Two struts hold up the tray of a delivery robot, and a pair of these parts joins their heads and carries a housing with a light and cameras, which weighs less than 1 kg. The struts' steel head plates are upright and parallel, 6 mm thick, with inner faces 272.8 mm apart; each has a 5.5 mm hole for either part, and the two lie side by side, 44 mm apart. On its way each part passes through 14 mm holes in two cover panels. A guest who leans on the tray's corner spreads the struts with about 40 N. The yearly need is 240.

A plain round bar is enough: it spaces the plates by its length and ties them with a screw at each end. I turn it from 12 mm aluminium 6061 to 272.8 mm, and tap both ends M5, with 14 mm of full thread.

The load is small. 40 N in an M5 screw is nothing, and 10 N of housing at mid-span bends one bar by 0.06 mm. The diameter comes from the ends: 12 mm leaves 3.5 mm of wall round the thread and a face broad enough to seat squarely on the plate, and it passes the covers' 14 mm holes with 1 mm all round.

Since there are two bars side by side, the housing can't turn on them, and needs only plain bores. Chamfers of 0.5 mm help them through.

CAD program (FreeCAD, mm):

```python
"""Tie."""

import math
import FreeCAD as App
import Part
from FreeCAD import Vector

LEAD_IN = 0.5  # chamfer on bores and shaft ends
PITCH = {4: 0.7, 5: 0.8, 6: 1, 8: 1.25}  # ISO 261 coarse threads
HEAD_X = 136.4
TIE_D = 12
POST_THREAD = 14


def tan(degrees):
    return math.tan(math.radians(degrees))


def turned(corners):
    """A solid of revolution about z through corners (radius, z)."""
    points = [Vector(x, 0, z) for x, z in corners]
    face = Part.Face(Part.makePolygon(points + points[:1]))
    return face.revolve(Vector(0, 0, 0), Vector(0, 0, 1), 360)


def tapped_end(thread, z, way, deep):
    """Corners of a blind tapped hole, from its mouth to the drill's point."""
    core, floor = (thread - PITCH[thread]) / 2, deep + 3 * PITCH[thread]
    return [(thread / 2, z), (thread / 2, z + way * deep), (core, z + way * deep), (core, z + way * floor), (0, z + way * (floor + core / tan(59)))]


d = TIE_D
length = 2 * HEAD_X
thread = 5

r = d / 2

result = turned([*reversed(tapped_end(thread, 0, 1, POST_THREAD)), (r - LEAD_IN, 0), (r, LEAD_IN), (r, length - LEAD_IN), (r - LEAD_IN, length),
               *tapped_end(thread, length, -1, POST_THREAD)])
Part.show(result)
```
